Each of the two friction hinges of a console's lid turns in a fixed post. Origin on the hinge axis in the post's middle plane; x along the axis, y to the rear, z up; mm.

- Steel plate below, top at z = -26.75. M4 screws come up through 5 mm holes at x = ±8.5, y = -3, and reach 7.7 into the post.
- A 6.95 shaft turns in it. Springs clamp a bronze washer against each flank with 2000 N. The washers are 0.91 thick and 14 across, with a straight edge at z = -7. They must not turn (1.3 N m each); the 14 mm discs beyond them do.
- At full opening the lid's lug, x = 6.9 to 13.5 and up to 10.3 from the axis, must be stopped. Its face then passes 1.5 behind the axis and leans 20 degrees, lower end forward. Load 1.8 kN, with 18 N m tipping the post rearward.
- On the other hinge the lug is at -x.
- Cover inside: y = -7.8 to 11, z up to 7.5.
- 40,000 a year.

The stop load decides the shape. It acts 10.2 mm beside the post's middle and twists the ear that holds the shaft. At 14 x 8 mm the ear sees 18 N m / (0.24 x 14 x 8²) = 84 MPa, against roughly 130 at yield in shear for zinc alloys.

Zinc die casting gives ledges and stop faces without machining. Only the bore is reamed, to 7 mm, and two holes are tapped M4.

A ledge 0.8 high on each flank meets the washer's straight edge. It is lower than the washer's 0.91, so the turning disc clears it.

The cross wall is 27.6 wide and has a leaning stop face on both sides. One casting therefore serves left and right.

A heel reaches back to y = 9.5. From there to the screws is 12.5 mm, so tipping pulls each screw with 18 / 0.0125 / 2 = 0.7 kN. The foot is cored 17 deep to keep the walls even.

The model, in FreeCAD:

```python
"""Hinge post."""

import FreeCAD as App
import Part
from FreeCAD import Vector
import math

DRAFT = 1
STEEL = 1.21
DIMPLE_H = 2.5
SEAT_Z = STEEL + DIMPLE_H
AXIS_Z = 33.5
MOST = 110
POST_W = 27.6
POST_Y = (-7.3, 1.5, 9.5)
POST_SCREWS, POST_TAP = [(-8.5, -3), (8.5, -3)], 10
EAR_T = 8
WASHER_D = 14
BORE = 7
STOP_R = 10.3
STOP_Z = (-6.5, -1.5)
BEAM_T = 3.04
BEAM_TOP = SEAT_Z + BEAM_T


def polygon_face(points):
    return Part.Face(Part.makePolygon(points + points[:1]))


def drafted(outline, length):
    """Extrudes a convex (y, z) outline from the YZ plane along +x, with all its sides drafted inwards."""
    inset = length * math.tan(math.radians(DRAFT))
    base = [Vector(0, y, z) for y, z in outline]
    n = len(base)
    end = []
    for i, p in enumerate(base):
        a = (p - base[i - 1]).normalize()
        b = (base[(i + 1) % n] - p).normalize()
        end.append(p + Vector(length, 0, 0) + (b - a) * (inset / a.cross(b).Length))
    faces = [polygon_face(base), polygon_face(end)]
    for i in range(n):
        j = (i + 1) % n
        faces.append(polygon_face([base[i], base[j], end[j], end[i]]))
    return Part.Solid(Part.Shell(faces))


def post_core():
    foot, height, r, y = BEAM_TOP - AXIS_Z, 17, 5.5 / 2, 0.5
    top_r = r - height * math.tan(math.radians(1.5))
    straight = (11 - 5.5) / 2
    middle = polygon_face([
        Vector(-r, y - straight, foot),
        Vector(r, y - straight, foot),
        Vector(top_r, y - straight, foot + height),
        Vector(-top_r, y - straight, foot + height),
    ]).extrude(Vector(0, 2 * straight, 0))
    back = Part.makeCone(r, top_r, height, Vector(0, y + straight, foot), Vector(0, 0, 1), 180)
    front = back.mirror(Vector(0, y, 0), Vector(0, 1, 0))
    return middle.multiFuse([back, front]).removeSplitter()


def post_casting():
    """Its origin lies on the hinge axis. It has a ledge for a bronze washer and a stop face on both sides, so that it serves left and right."""
    (front, wall, heel), foot, r, lean = POST_Y, BEAM_TOP - AXIS_Z, WASHER_D / 2, math.radians(MOST - 90)
    ledge = -STOP_R - 0.5
    # the stop face runs on 4 mm below the ledge, into the wall
    stop = [(z * math.tan(lean) - STOP_Z[1] / math.cos(lean) + 0.1, z) for z in (ledge - 4, -r - 0.4)]
    end_r = r - EAR_T / 2 * math.tan(math.radians(DRAFT))
    ear_top = polygon_face([
        Vector(0, 0, 0),
        Vector(EAR_T / 2, 0, 0),
        Vector(EAR_T / 2, end_r, 0),
        Vector(0, r, 0),
    ]).revolve(Vector(0, 0, 0), Vector(1, 0, 0), 180)
    ear_leg = polygon_face([
        Vector(0, -r, -r - 1),
        Vector(EAR_T / 2, -end_r, -r - 1),
        Vector(EAR_T / 2, end_r, -r - 1),
        Vector(0, r, -r - 1),
    ]).extrude(Vector(0, 0, r + 1))
    heel_rib = drafted(
        [(front, foot - 1), (heel, foot - 1), (r + 0.3, -r), (front, -r)],
        EAR_T / 2 + 0.8,
    )
    block = drafted(
        [(front, foot - 1), (wall, foot - 1), (wall, ledge), (front, ledge)],
        POST_W / 2,
    )
    stop_block = drafted(
        [(front, stop[0][1]), *stop, (front, stop[1][1])],
        POST_W / 2,
    )
    below = Part.makeBox(2 * POST_W, 2 * POST_W, 5, Vector(-POST_W, -POST_W, foot - 5))
    half = ear_top.fuse(ear_leg).removeSplitter()
    half = half.fuse(heel_rib).fuse(block.fuse(stop_block)).cut(below).removeSplitter()
    casting = half.fuse(half.mirror(Vector(0, 0, 0), Vector(1, 0, 0))).removeSplitter()
    return casting.cut(post_core())


bore = Part.makeCylinder(BORE / 2, EAR_T, Vector(-EAR_T / 2, 0, 0), Vector(1, 0, 0))

result = post_casting().cut(bore)
for x, y in POST_SCREWS:
    screw = Vector(x, y, BEAM_TOP - AXIS_Z)
    result = result.cut(Part.makeCylinder(4 / 2, POST_TAP, screw))
    result = result.cut(Part.makeCylinder(3.3 / 2, POST_TAP + 2, screw))
result = result.removeSplitter()

Part.show(result)
```
